To push a dead rail vehicle, someone holds a lever that lifts four brakes at once. This piece joins the lever to the four brake wires. One per vehicle, 20 a year.

The lever is a bar 15 mm thick. Its rear edge has two M5 threads, 16 mm apart along the lever, with their middle 40 mm from the pivot. The wires come from the front, two on each side of the bar, at 12 and 28 mm from its mid-plane. Each is 1.5 mm thick, ends in a nipple, and pulls forward. The lever swings 8.5° either way from upright.

A hand gives up to 150 N at 300 mm from the pivot, which makes 1,125 N here, or about 280 N a wire. The place is open to rain and brake dust.

The wires pull forward and the lever's rear edge faces away from them, so a flat plate behind the lever is pressed onto it. The two M5 screws only keep it in place.

The plate is 76 × 28 × 4 mm. Outside the lever's edge it is a cantilever: 280 N at 20.5 mm and 280 N at 4.5 mm give 7 N m. Over 28 × 4 mm that is 94 MPa. The same moment runs on across the lever, where the two screw holes leave 17 × 4 mm and 154 MPa. That is still under the 205 MPa at which 304 yields, and 304 needs no coating, which the nipples would rub off.

Four 4 mm holes stand at 12 and 28 mm on each side. A 1.5 mm wire can tilt in them through the lever's swing without bending at the edge. Two 5.5 mm holes take the screws. Everything is in one plane, so it is laser-cut, and tumbling takes the edges off.

The part in CadQuery (millimetres):

```python
"""Cable yoke. Pulls the four wires by their nipples."""

import cadquery as cq

SIDES = (1, -1)
CLEAR = {3: 3.4, 4: 4.5, 5: 5.5, 6: 6.6, 8: 9, 10: 11}
CABLE_YOKE = (76, 28, 4)
YOKE_SCREW = 8
CABLES_X = (28, 12, -12, -28)


w, h, t = CABLE_YOKE
yoke = (
    cq.Workplane("XY")
    .box(w, h, t, centered=(True, True, False))
    .edges("|Z")
    .fillet(4)
)
yoke = yoke.cut(
    cq.Workplane("XY")
    .pushPoints([(0, s * YOKE_SCREW) for s in SIDES])
    .circle(CLEAR[5] / 2)
    .extrude(t)
)
yoke = yoke.cut(
    cq.Workplane("XY")
    .pushPoints([(x, 0) for x in CABLES_X])
    .circle(4 / 2)
    .extrude(t)
)

result = yoke
```
